This is the thumb's middle bone in a robot hand: a servo bends it by 80°, and it passes motion both ways. Points are (toward the back, toward the tip) in mm, from the thumb's centre line at the bend. Pins are 2 mm.

- (-2.5, 0): bend axis, on the base link's 8 mm tongue
- (5.2, -7.2): servo rod end, 8 mm wide, 300 N peak
- (-5.6, 2.8): coupler to the thumb's root, about 770 N at worst, when the base link is held and the servo pushes with its peak (300 × 8.2 / 3.2)
- (0, 30): tip link's 8 mm tongue, folding 86° toward the palm

A tip coupler, 3 mm thick, runs inside. Its lower pin belongs to the base link at (0.3, 4.1) and is pressed in sideways after your part is on. The tip joint's spring leg needs a wall face at 5.8 mm behind the axis.

A printed shell slides over from the tip. Its bore is 15.4 mm square, with corner radii of 3.2 mm on the palm side and 5.2 mm on the back. Up to 8 mm above the bend it is open toward the palm, over the bore's full width. Its M2 screw enters one side at (0, 15). 200 a year.

The shell's bore sets the outside: 15 mm square, with 3 mm edges on the palm side and 5 mm on the back. Inside I need a tunnel for the coupler and a fork at each end. All of this can be milled from 7075 without tooling.

The forks are 8.2 mm wide and leave cheeks of 3.4 mm. The root coupler's 14 mm pin sits only 2.4 mm deep in one of them and presses there with 385 / (2.4 × 2) = 80 MPa. Near that pin the palm edges stay square, so its holes start on flat faces.

The servo's pin comes out where the back edge is rounded. A 3.4 mm spot face, 6 mm from the middle, gives the press a flat start for a 12 mm pin.

A 2.6 mm hole through one cheek lets the punch reach the tip coupler's lower pin. Above the lower fork the back wall is 1.7 mm thick, which puts its inner face at the 5.8 mm that the spring leg needs. Behind that fork it is 1.2 mm. The palm wall stops 7.6 mm below the tip joint for folding. One side wall, 4.3 mm thick, is tapped M2 for the shell.

The part in build123d (millimetres):

```python
"""Thumb first link."""

import math
from build123d import *

def polar(radius, angle, about=(0, 0)):
    return about[0] + radius * math.cos(math.radians(angle)), about[1] + radius * math.sin(math.radians(angle))


def up(point, length):
    return point[0], point[1] + length


PIN_SEAT = 2
LEAD_IN = 0.3
M2 = 2
SIDE_PLAY = 0.1
FIRST_W, FIRST_T = 15, 15
MIDDLE_T = 14
PALM_EDGE_R, BACK_EDGE_R = 3, 5
TUBE_WALL, TUNNEL_W = 1.2, 6.4
TONGUE_W, TONGUE_R, CHEEK_R, BOSS_R = 8, 3.1, 3.6, 2.1
FORK_W = TONGUE_W + 2 * SIDE_PLAY
FORK_R = 2.1
RELIEF, RELIEF_R = 7.6, 3  # the palm wall ends this far below a joint
BACK_SEAM = 5.9
KNUCKLE = (-3.5, 0)
KNUCKLE_R, KNUCKLE_RELIEF_Z, PALM_WALL_START, BACK_WALL_START = 3.3, 5.5, 9, -3.7
CRANK, CRANK_EAR_R, CRANK_RUN_OUT = polar(12, -33, KNUCKLE), 2.5, 1.5  # this crank and run-out are a finger's; the thumb link's back edges are rounded all the way down
MIDDLE_STAY = polar(4.5, 58)  # for a finger, not used here
SPRING_PIN = (2.9, -6)
THUMB_FIRST = 30
BEND = (-2.5, 0)
BEND_CRANK, BEND_STAY = polar(10.5, -43, BEND), polar(4.95, 55, BEND)
CRANK_FACE_W, CRANK_FACE_D, PUNCH_HOLE = 12, 3.4, 2.6  # a spot face for the crank's pin, and a way for the punch to the stay's
ROCKER, ROCKER_RUN_OUT = polar(4.2, 138, BEND), 8  # root coupler's pin in the first link: it swings evenly about the coupler's square
FIRST_SHELL_SCREW = (0, 15)
SIDE = Plane.YZ
THROUGH = 60
DOWN = (Align.CENTER, Align.CENTER, Align.MAX)


def belt(plane, *wheels):
    """The face inside a belt laid anticlockwise round wheels (x, y, r): r > 0 is a round, r < 0 a hollow, r = 0 a corner."""
    spans = []
    for (xa, ya, ra), (xb, yb, rb) in zip(wheels, wheels[1:] + wheels[:1]):
        way = math.degrees(math.atan2(yb - ya, xb - xa) + math.asin((ra - rb) / math.hypot(xb - xa, yb - ya)))
        spans.append((polar(ra, way - 90, (xa, ya)), polar(rb, way - 90, (xb, yb)), way))
    edges = []
    for (x, y, r), (_, arrives, way_in), (leaves, goes_to, way_out) in zip(wheels, spans[-1:] + spans, spans):
        if r:
            turn = (way_out - way_in) % 360 if r > 0 else -((way_in - way_out) % 360)
            edges.append(Edge.make_three_point_arc(arrives, polar(r, way_in + turn / 2 - 90, (x, y)), leaves))
        edges.append(Edge.make_line(leaves, goes_to))
    return plane * Face(Wire(edges))


def rounded(plane, *corners, grow=0):
    """The face inside corners (x, y, radius), listed anticlockwise, and grown all round."""
    wheels = []
    for before, (x, y, r), after in zip(corners[-1:] + corners, corners, corners[1:] + corners[:1]):
        way_in = math.degrees(math.atan2(y - before[1], x - before[0]))
        turn = (math.degrees(math.atan2(after[1] - y, after[0] - x)) - way_in + 180) % 360 - 180
        signed = math.copysign(r, turn)
        centre = polar((signed if r else -grow) / math.cos(math.radians(turn / 2)), way_in + turn / 2 + 90, (x, y))
        wheels.append((*centre, signed + grow if r else 0))
    return belt(plane, *wheels)


def box(plane, x0, x1, y0, y1, low_r=0, high_r=None):
    """A rectangle, with one radius at its two low corners and one at its two high ones."""
    high_r = low_r if high_r is None else high_r
    return rounded(plane, (x0, y0, low_r), (x1, y0, low_r), (x1, y1, high_r), (x0, y1, high_r))


def circles(plane, d, *points):
    with BuildSketch(plane) as holes:
        with Locations(*points):
            Circle(d / 2)
    return holes.sketch


def slot(plane, start, end, width):
    return belt(plane, (*start, width / 2), (*end, width / 2))


def level(z):
    return Plane.XY.offset(z)


def lead_ins(d, way, *points):
    """Chamfers the mouths of holes that lie at these points and face that way."""
    with Locations(*[Plane(p, z_dir=way) for p in points]):
        Cone(d / 2 - LEAD_IN, d / 2 + LEAD_IN, 2 * LEAD_IN, align=DOWN, mode=Mode.SUBTRACT)


def pin_holes(d, width, *points, sides=(1, -1)):
    """Cuts reamed holes along x through the part that is being built, with a lead-in on the faces of that width."""
    extrude(circles(SIDE, d, *points), THROUGH, both=True, mode=Mode.SUBTRACT)
    for side in sides:
        lead_ins(d, (side, 0, 0), *[(side * width / 2, *p) for p in points])


def tube_section(z, width, thickness):
    return box(level(z), -width / 2, width / 2, -thickness / 2, thickness / 2, PALM_EDGE_R, BACK_EDGE_R)


def fork(z, thickness):
    """The gap between two cheeks: open to the palm side, closed by the back wall."""
    return box(level(z), -FORK_W / 2, FORK_W / 2, -thickness, thickness / 2 - TUBE_WALL, 0, FORK_R)


def tunnel(z, thickness):
    reach = thickness / 2 - TUBE_WALL - TUNNEL_W / 2
    return slot(level(z), (0, -reach), (0, reach), TUNNEL_W)


def cheek_end(length):
    """Round the joint at this length, and down the palm side past the room that the next segment folds into."""
    return (0, length, CHEEK_R), (-CHEEK_R - RELIEF_R, length - RELIEF + RELIEF_R, -RELIEF_R), (-FIRST_T, length - RELIEF, 0)


def square_edges(side, radius, run_out):
    """The foot of a first segment, whose palm edges (side -1) or back edges (1) are square up to where the rounding cutter runs out."""
    half, pilot = FIRST_W / 2, 0.5
    with BuildPart() as foot:
        radii = (PALM_EDGE_R, 0) if side > 0 else (0, BACK_EDGE_R)
        extrude(box(level(run_out), -half, half, *sorted((-side * FIRST_T / 2, side * FIRST_T)), *radii), -run_out - 12)
        for way in (1, -1):
            cutter = Plane((way * half, side * (FIRST_T / 2 + pilot), run_out), x_dir=(0, 0, -1), z_dir=(way, 0, 0))
            with BuildSketch(Plane(cutter.origin, x_dir=cutter.x_dir, z_dir=-cutter.y_dir)):
                Rectangle(radius + pilot, radius, align=(Align.MIN, Align.MAX))
                with Locations((radius + pilot, -radius)):
                    Circle(radius, mode=Mode.SUBTRACT)
            revolve(axis=Axis(cutter.origin, cutter.z_dir), mode=Mode.SUBTRACT)
    return foot.part


length = THUMB_FIRST
thumb = True

back, (pivot, crank) = FIRST_T / 2 + 1, (BEND, BEND_CRANK) if thumb else (KNUCKLE, CRANK)
if thumb:
    ears, inside = (-1, PALM_EDGE_R, ROCKER_RUN_OUT), MIDDLE_T
    top = (back, 0, 0), (back, length - 4, 0)
    knuckle = (-FIRST_T / 2, ROCKER_RUN_OUT + 1, 0), (-FIRST_T / 2, ROCKER_RUN_OUT - 1, 0), (*ROCKER, BOSS_R), (*BEND, TONGUE_R)
else:
    ears, inside = (1, BACK_EDGE_R, CRANK_RUN_OUT), FIRST_T
    top = (FIRST_T / 2, CRANK_RUN_OUT - 1, 0), (FIRST_T / 2, CRANK_RUN_OUT + 1, 0), (back, CRANK_RUN_OUT + 1, 0), (back, length + BACK_SEAM, 0), (*up(MIDDLE_STAY, length), BOSS_R)
    knuckle = (-FIRST_T / 2 - 1, PALM_WALL_START, 0), (KNUCKLE[0] - KNUCKLE_R - RELIEF_R, KNUCKLE_RELIEF_Z, -RELIEF_R), (*KNUCKLE, KNUCKLE_R)
with BuildPart() as segment:
    add(square_edges(*ears))
    extrude(tube_section(ears[-1], FIRST_W, FIRST_T), length + 12)
    outline = belt(SIDE, (*crank, CRANK_EAR_R), *top, *cheek_end(length), (-FIRST_T, PALM_WALL_START, 0), *knuckle)
    extrude(outline, FIRST_W, both=True, mode=Mode.INTERSECT)
    extrude(box(level(BACK_WALL_START), -FORK_W / 2, FORK_W / 2, -FIRST_T, FIRST_T), -10, mode=Mode.SUBTRACT)
    extrude(fork(PALM_WALL_START, FIRST_T), -20, mode=Mode.SUBTRACT)
    extrude(fork(length - RELIEF, inside), 20, mode=Mode.SUBTRACT)
    extrude(tunnel(0, inside), length, mode=Mode.SUBTRACT)
    pin_holes(PIN_SEAT, FIRST_W, pivot, (0, length), ROCKER if thumb else up(MIDDLE_STAY, length))
    if thumb:
        extrude(circles(SIDE.offset(CRANK_FACE_W / 2), CRANK_FACE_D, crank), FIRST_W, mode=Mode.SUBTRACT)
        pin_holes(PIN_SEAT, CRANK_FACE_W, crank, sides=[1])
        extrude(circles(SIDE, PUNCH_HOLE, BEND_STAY), FIRST_W, mode=Mode.SUBTRACT)
        extrude(circles(SIDE, M2, FIRST_SHELL_SCREW), -FIRST_W, mode=Mode.SUBTRACT)
    else:
        pin_holes(PIN_SEAT, FIRST_W, crank, up(SPRING_PIN, length), sides=[1])

result = segment.part
```
